Design the rotating hub that joins a robot's drive wheel to its reducer. Take the outboard face of the outer bearing as zero. Inboard lie two 6005 bearings (25 × 47 × 12) with a 10 mm spacer between them, then an MB5 tab washer and a KM5 nut (M25 × 1.5), ending at 42.3. The reducer's 14 mm shaft reaches in from 44 to 13 inboard, with a 5 × 5 × 25 key at 40 to 15. Outboard, a seal for a 32 mm shaft sits at 1 to 8. The wheel's web begins at 20, is 16 thick in two equal halves, has a 30 mm bore and takes four M8 × 25 screws on a 76 circle, inside a dish of 96 bore. The tyre's middle is at 28 and its radius is 127. Loads are 22 N m, 500 N upward and 120 N sideways at the floor. We need 200 a year.

Everything here is concentric, so the hub is turned from C45, with its bearing seats, thread and bore cut in one chucking. The seats are then ground to 25.01 mm for a light press fit.

The bearings clamp between a shoulder at the 32 mm seal seat and the nut. A slot 6 wide and 3 deep takes the washer's tab; it lies opposite the keyway, so the two don't thin the same wall. The relief groove behind the thread is turned to 22.7 mm before the thread is cut, which clears the thread's 23.16 mm root by 0.23 mm a side. At 23.4 mm it would be 0.12 mm a side too shallow, and the threading tool would cut into its floor.

The key passes 22 N m / 7 mm = 3.1 kN, which over 20 × 2 mm gives 79 MPa, easy for this steel. Beyond the key the bore opens to 19.5 mm, so the keyway broach runs out freely. Under the outer bearing the section still has 966 mm³: 500 × 34 + 120 × 127 = 32 N m gives 33 MPa.

The 92 mm flange is 10 thick, as the wheel screws enter by 9. A 30 mm spigot centres both halves of the web. Zinc protects the flange and spigot. All that lies inboard of them is masked, the bore too: 8 µm of zinc would take the bearing seats to 25.026 mm, too tight for a light press fit.

The model, in build123d:

```python
"""Hub. z runs outboard along the axle from the robot's middle; the brief's zero, the outboard face of the outer bearing, is at z = 180."""

import math
from functools import cache
from build123d import *

FAR = 400  # makes through drills longer than the hub
TRACK = 416
RIM_WEB = 8
WHEEL_BOLTS_D = 76
BEARING_BORE = 25
BEARING_WIDTH = 12
BEARING_GAP = 10
BEARING_STOP = 180
SEAL_BORE = 32
HUB_AT, HUB_FLANGE_D, HUB_FLANGE, HUB_PILOT_D, HUB_RELIEF_D, HUB_KEY_END = 137, 92, 10, 30, 19.5, 168
HUB_SEAT_D = 25.01
TAB_SLOT = (6, 3, 10)
SHAFT_D = 14
KEY = 5
WEB_AT = TRACK / 2 - RIM_WEB
INNER_BEARING_AT = BEARING_STOP - 2 * BEARING_WIDTH - BEARING_GAP
HANGING = (Align.CENTER, Align.CENTER, Align.MAX)


def ring(diameter, count=4, start=0.0):
    turns = [math.radians(start + 360 * k / count) for k in range(count)]
    return [(diameter / 2 * math.cos(t), diameter / 2 * math.sin(t)) for t in turns]


def rounded(corners):
    """A sketch through the corners (u, v) or (u, v, radius)."""
    with BuildSketch() as sketch:
        Polygon(*[c[:2] for c in corners], align=None)
        for u, v, radius in (c for c in corners if len(c) == 3):
            fillet(sketch.vertices().sort_by_distance((u, v, 0))[0], radius)
    return sketch.sketch


def oblong(width, height, radius, u=0.0, v=0.0):
    with BuildSketch() as sketch:
        with Locations((u, v)):
            RectangleRounded(width, height, radius)
    return sketch.sketch


def turned(profile):
    """A solid of revolution about z through the corners (radius, z)."""
    with BuildPart() as part:
        revolve(Plane.XZ * rounded(profile), Axis.Z)
    return part.part


def tube(bore, diameter, start, end):
    return turned([(bore / 2, start), (diameter / 2, start), (diameter / 2, end), (bore / 2, end)])


def drill(points, diameter, depth=None, plane=Plane.XY):
    """In a BuildPart: holes from the plane into the piece, against the plane's normal; through all if no depth."""
    with Locations(*[plane.location * Pos(*p) for p in points]):
        Cylinder(diameter / 2, depth or 4 * FAR, align=HANGING if depth else Align.CENTER, mode=Mode.SUBTRACT)


LEAD_IN = 0.5
HUB_PROFILE = [(BEARING_BORE / 2 - 1, HUB_AT), (BEARING_BORE / 2, HUB_AT + 1), (BEARING_BORE / 2, INNER_BEARING_AT), (HUB_SEAT_D / 2, INNER_BEARING_AT + 1),
               (HUB_SEAT_D / 2, BEARING_STOP), (SEAL_BORE / 2 - LEAD_IN, BEARING_STOP), (SEAL_BORE / 2, BEARING_STOP + 1),
               (SEAL_BORE / 2, WEB_AT - HUB_FLANGE), (HUB_FLANGE_D / 2, WEB_AT - HUB_FLANGE), (HUB_FLANGE_D / 2, WEB_AT), (HUB_PILOT_D / 2 - 0.03, WEB_AT),
               (HUB_PILOT_D / 2 - 0.03, WEB_AT + 2 * RIM_WEB - 2), (HUB_PILOT_D / 2 - 1, WEB_AT + 2 * RIM_WEB - 1)]
HUB_END, KEYWAY_TO = HUB_PROFILE[-1][1], SHAFT_D / 2 + 2.3
HUB_GROOVE = (INNER_BEARING_AT - 0.5, 2.5, BEARING_BORE - 2.3)  # thread relief, deeper than the thread's root: start, width, diameter
TAB_SLOT_CORNER = 2.5


@cache
def make_hub():
    with BuildPart() as part:
        add(turned([(0, HUB_AT), *HUB_PROFILE, (0, HUB_END)]))
        start, width, diameter = HUB_GROOVE
        add(tube(diameter, 40, start, start + width), mode=Mode.SUBTRACT)
        drill([(0, 0)], SHAFT_D)
        drill([(0, 0)], HUB_RELIEF_D, HUB_END - HUB_KEY_END, Plane.XY.offset(HUB_END))
        with Locations((0, 0, HUB_AT)):  # DIN 6885 keyway
            Box(KEYWAY_TO, KEY, HUB_KEY_END - HUB_AT, align=(Align.MIN, Align.CENTER, Align.MIN), mode=Mode.SUBTRACT)
        width, depth, length = TAB_SLOT  # opposite the keyway
        extrude(Plane.XY.offset(HUB_AT) * oblong(4 * depth, width, TAB_SLOT_CORNER, -BEARING_BORE / 2 - depth), length, mode=Mode.SUBTRACT)
        drill(ring(WHEEL_BOLTS_D, 4, 30), 8)
    return part.part


result = make_hub()
```
